Over the electronics of a racing quadcopter goes this cover, which also carries a 185 g battery on straps of 16 × 2 mm. Measured on its seat from the middle of its four screws, nose toward −y, it drops over two 3 mm pins standing 4 mm high at (±23.5, 39) and is held by countersunk M3 screws at (±25.6, ±31.5); it must stay 3 mm from 101.6 mm propellers centred at (±77.5, ±63.2), clear pin headers reaching 8 mm above the seat within 18 mm of the middle in x and y, let a 10.6 × 8.5 mm USB plug in from −x, the camera's lead in at the front and an 8.3 × 16 mm XT60 battery plug, its bevelled end forward, out through the roof at the rear, and take a camera mount's M2.5 screws at x ±13.6, y −48.8, −37.5 and −26.2. Expect 100 N knocks, 30 g landings and wet grass; the yearly need is 300.

Height settles the section: 8 mm of headers, a 2 mm strap and a 2 mm roof make 12 mm, so 12.7 mm HDPE sheet, hollowed from below on a router, is enough. HDPE also stands knocks and wet.

The battery sits on a 3.5 mm spine, 21 mm wide, that stiffens the roof. A groove across it keeps the front strap up at the 2 mm roof, 0.7 mm clear of the headers.

The propellers shape the outline. R6 lobes surround the screws, and R35 hollows beyond them keep the edge 4.0 mm from the discs.

The pin holes are 3.2 mm wide and 6 mm deep, so the lid seats on its face and not on the pins. The battery plug's window, 8.8 × 16.6 mm, stands in a solid rear corner. At the two front mount holes the wall is relieved to take an M2.5 nut, which leaves 1.2 mm there: a weak spot in a frontal knock. The one at −x is weaker still, since the 3.2 mm gap for the camera's lead cuts the wall through beside it, up to the roof.

The part in build123d (millimetres):

```python
"""Lid."""

from math import sqrt
from build123d import *

SHEET = 12.7
EDGE_BREAK = 0.3
LEAD_IN = 0.5
CORNER_R = 3.5  # inside corners that the 6 mm cutter leaves
TIGHT_R = 1.2  # inside corners that the 2 mm cutter leaves
WAIST_W = 53.6  # the lid is flush with the body here
BAY_FRONT_Y = -50.5
BAY_REAR_Y = 62
BAY_END_W = 40
BAY_MIDDLE_W = 46
SCREW_X = 25.6
SCREW_Y = 31.5
CLEARANCE_D = 3.4
HEAD_D = 6
HEAD_LAND = 0.2
SINK_D = HEAD_D + 2 * HEAD_LAND  # 90 degrees; the head lies flush
PIN_X = 23.5
PIN_Y = 39
PIN_HOLE_D = 3.2  # slip fit in the lid
PIN_HOLE_DEPTH = 6  # 2 more than the pins stand
ROOF = 2  # along both sides, at the slots and holes
SPINE_T = 3.5  # the roof is thicker down its middle, under the battery
SPINE_W = 21
LID_END_W = 45
LID_REAR_Y = 65.5
LID_REAR_R = 4.5
LOBE_R = 6
LOBE_BLEND_R = 20
PROP_RELIEF_R = 35  # hollows that keep the lid 4 mm clear of the propeller tips
HORN_Y = -57.8
HORN_OUTER_R = 3.5
HORN_INNER_R = 1.3
RECESS_W = 33.4
RECESS_Y = -53
RECESS_R = 3.2
STRAP_SLOT_W = 3
STRAP_SLOT_L = 19
STRAP_SLOT_X = 17.8
STRAP_SLOT_YS = (0, 29)
MOUNT_HOLE_D = 2.8  # for the camera mount
MOUNT_HOLE_X = 13.6
MOUNT_HOLE_Y = -37.5
MOUNT_HOLE_PITCH = 11.3
MOUNT_RELIEF_D = 6  # room in the front wall for an ISO 4032 M2.5 nut or a screw head
PLUG_W = 8.8  # the battery lead's XT60 plug, up to 8.3 x 16, passes through
PLUG_L = 16.6
PLUG_AT = (-13.5, 53.3)
PLUG_KEYED_R = 3.5
PLUG_COLLAR = 2.5  # wall round the window inside the lid
USB_W = 27  # opening in the -x wall for the controller's micro-USB plug
USB_H = 10
LEAD_GAP_W = 3.2  # beside the horn at -x, for the camera's lead
QUARTERS = ((1, 1), (-1, 1), (-1, -1), (1, -1))
LID_SCREWS = [(sx * SCREW_X, sy * SCREW_Y) for sx, sy in QUARTERS]
STRAP_SLOTS = [(sx * STRAP_SLOT_X, y) for sx in (1, -1) for y in STRAP_SLOT_YS]
MOUNT_HOLES = [(sx * MOUNT_HOLE_X, MOUNT_HOLE_Y + sx * k * MOUNT_HOLE_PITCH) for sx in (1, -1) for k in (-1, 0, 1)]
FRONT_MOUNT_HOLES = [(sx * MOUNT_HOLE_X, MOUNT_HOLE_Y - MOUNT_HOLE_PITCH) for sx in (1, -1)]
PINS = [(sx * PIN_X, PIN_Y) for sx in (1, -1)]


def toward(start, goal, distance):
    return Vector(start) + (Vector(goal) - Vector(start)).normalized() * distance


def flipped(point):
    """The same place at the other end of the frame."""
    return Vector(point.X, -point.Y)


def corners_at(sketch, *points):
    """The sketch's corners nearest to the points, on both sides of the centre line."""
    places = [Vector(side * Vector(p).X, Vector(p).Y) for p in points for side in (1, -1)]
    return [sketch.vertices().sort_by_distance(place)[0] for place in places]


def bay_outline():
    """One pocket, wider between the four screw lobes"""
    end_x, middle_x = BAY_END_W / 2, BAY_MIDDLE_W / 2
    lobe_r = SCREW_X - end_x
    step = Vector(middle_x, SCREW_Y - sqrt(lobe_r**2 - (SCREW_X - middle_x) ** 2))
    with BuildSketch() as plan:
        with BuildLine():
            Line((end_x, BAY_FRONT_Y), (end_x, -SCREW_Y))
            RadiusArc((end_x, -SCREW_Y), flipped(step), lobe_r)
            Line(flipped(step), step)
            RadiusArc(step, (end_x, SCREW_Y), lobe_r)
            Line((end_x, SCREW_Y), (end_x, BAY_REAR_Y))
            mirror(about=Plane.YZ)
            for y in (BAY_FRONT_Y, BAY_REAR_Y):
                Line((-end_x, y), (end_x, y))
        make_face()
        fillet(corners_at(plan, (end_x, BAY_FRONT_Y), flipped(step), step, (end_x, BAY_REAR_Y)), CORNER_R)
    return plan.sketch


def lid_outline():
    screw, waist_x, end_x = Vector(SCREW_X, SCREW_Y), WAIST_W / 2, LID_END_W / 2
    waist_y = SCREW_Y - sqrt((LOBE_R + LOBE_BLEND_R) ** 2 - (waist_x + LOBE_BLEND_R - SCREW_X) ** 2)
    end_y = SCREW_Y + sqrt((LOBE_R + PROP_RELIEF_R) ** 2 - (end_x + PROP_RELIEF_R - SCREW_X) ** 2)
    lobe_start = toward(screw, (waist_x + LOBE_BLEND_R, waist_y), LOBE_R)
    relief_centre = Vector(end_x + PROP_RELIEF_R, end_y)
    lobe_end = toward(screw, relief_centre, LOBE_R)
    horn = Vector(relief_centre.X - sqrt(PROP_RELIEF_R**2 - (end_y + HORN_Y) ** 2), HORN_Y)
    with BuildSketch() as plan:
        with BuildLine():
            Polyline((RECESS_W / 2, RECESS_Y), (RECESS_W / 2, HORN_Y), horn)
            RadiusArc(horn, flipped(lobe_end), PROP_RELIEF_R)
            RadiusArc(flipped(lobe_end), flipped(lobe_start), -LOBE_R)
            RadiusArc(flipped(lobe_start), (waist_x, -waist_y), LOBE_BLEND_R)
            Line((waist_x, -waist_y), (waist_x, waist_y))
            RadiusArc((waist_x, waist_y), lobe_start, LOBE_BLEND_R)
            RadiusArc(lobe_start, lobe_end, -LOBE_R)
            RadiusArc(lobe_end, (end_x, end_y), PROP_RELIEF_R)
            Line((end_x, end_y), (end_x, LID_REAR_Y))
            mirror(about=Plane.YZ)
            Line((-end_x, LID_REAR_Y), (end_x, LID_REAR_Y))
            Line((-RECESS_W / 2, RECESS_Y), (RECESS_W / 2, RECESS_Y))
        make_face()
        fillet(corners_at(plan, (end_x, LID_REAR_Y)), LID_REAR_R)
        fillet(corners_at(plan, horn), HORN_OUTER_R)
        fillet(corners_at(plan, (RECESS_W / 2, HORN_Y)), HORN_INNER_R)
        fillet(corners_at(plan, (RECESS_W / 2, RECESS_Y)), RECESS_R)
    return plan.sketch


def plug_window():
    with BuildSketch() as plan:
        with Locations(PLUG_AT):
            Rectangle(PLUG_W, PLUG_L)
        fillet(plan.vertices().group_by(Axis.Y)[-1], TIGHT_R)
        fillet(plan.vertices().group_by(Axis.Y)[0], PLUG_KEYED_R)
    return plan.sketch


def lid_hollow():
    """The room over the electronics, less the collar round the battery lead's window"""
    collar = Vector(PLUG_AT) + Vector(PLUG_W / 2 + PLUG_COLLAR, -PLUG_L / 2 - PLUG_COLLAR)
    with BuildSketch() as plan:
        add(bay_outline())
        with Locations(collar):
            Rectangle(BAY_END_W, BAY_END_W, align=(Align.MAX, Align.MIN), mode=Mode.SUBTRACT)
        corners = (collar, (collar.X, BAY_REAR_Y), (-BAY_END_W / 2, collar.Y))
        fillet([plan.vertices().sort_by_distance(corner)[0] for corner in corners], CORNER_R)
    return plan.sketch


def roof_lanes():
    """The hollow's deeper part on each side of the spine"""
    with BuildSketch() as plan:
        add(lid_hollow())
        Rectangle(SPINE_W, 2 * LID_REAR_Y, mode=Mode.SUBTRACT)
        fillet(plan.vertices().filter_by_position(Axis.X, -SPINE_W / 2 - EDGE_BREAK, SPINE_W / 2 + EDGE_BREAK), CORNER_R)
    return plan.sketch


def strap_groove():
    """Takes the front strap through the spine, clear of the flight controller"""
    with BuildSketch() as plan:
        with Locations((0, STRAP_SLOT_YS[0])):
            RectangleRounded(SPINE_W + 2 * CORNER_R, STRAP_SLOT_L, CORNER_R)
    return plan.sketch


def lead_gap():
    with BuildSketch() as plan:
        with Locations(((LEAD_GAP_W - RECESS_W) / 2, RECESS_Y)):
            SlotCenterToCenter(2 * (RECESS_Y - HORN_Y), LEAD_GAP_W, rotation=90)
    return plan.sketch


def usb_opening():
    with BuildSketch() as plan:
        with Locations((-(WAIST_W + BAY_MIDDLE_W) / 4, 0)):
            RectangleRounded(WAIST_W - BAY_MIDDLE_W + 2 * CORNER_R, USB_W, CORNER_R)
    return plan.sketch


def from_below(points):
    """Places on the underside that face downward."""
    return [Location((x, y, 0), (180, 0, 0)) for x, y in points]


with BuildPart() as lid:
    extrude(lid_outline(), amount=SHEET)
    chamfer(lid.edges().group_by(Axis.Z)[-1], EDGE_BREAK)
    # Hollow underside, deeper beside the spine, over the strap, and for the camera's lead and front nuts
    extrude(lid_hollow(), amount=SHEET - SPINE_T, mode=Mode.SUBTRACT)
    with BuildSketch():
        add(roof_lanes())
        add(strap_groove())
        add(lead_gap())
        with Locations(*FRONT_MOUNT_HOLES):
            Circle(MOUNT_RELIEF_D / 2)
    extrude(amount=SHEET - ROOF, mode=Mode.SUBTRACT)
    # USB opening
    extrude(usb_opening(), amount=USB_H, mode=Mode.SUBTRACT)
    # Battery plug window and strap slots
    with BuildSketch():
        add(plug_window())
        with Locations(*STRAP_SLOTS):
            SlotOverall(STRAP_SLOT_L, STRAP_SLOT_W, rotation=90)
    extrude(amount=SHEET, mode=Mode.SUBTRACT)
    with Locations(Plane.XY.offset(SHEET)):
        with Locations(*MOUNT_HOLES):
            Hole(MOUNT_HOLE_D / 2, 2 * ROOF)
        with Locations(*LID_SCREWS):
            CounterSinkHole(CLEARANCE_D / 2, SINK_D / 2, counter_sink_angle=90)
    # Blind holes for the locating pins, with a lead-in
    with Locations(*from_below(PINS)):
        CounterSinkHole(PIN_HOLE_D / 2, PIN_HOLE_D / 2 + LEAD_IN, PIN_HOLE_DEPTH, counter_sink_angle=90)

result = lid.part
```
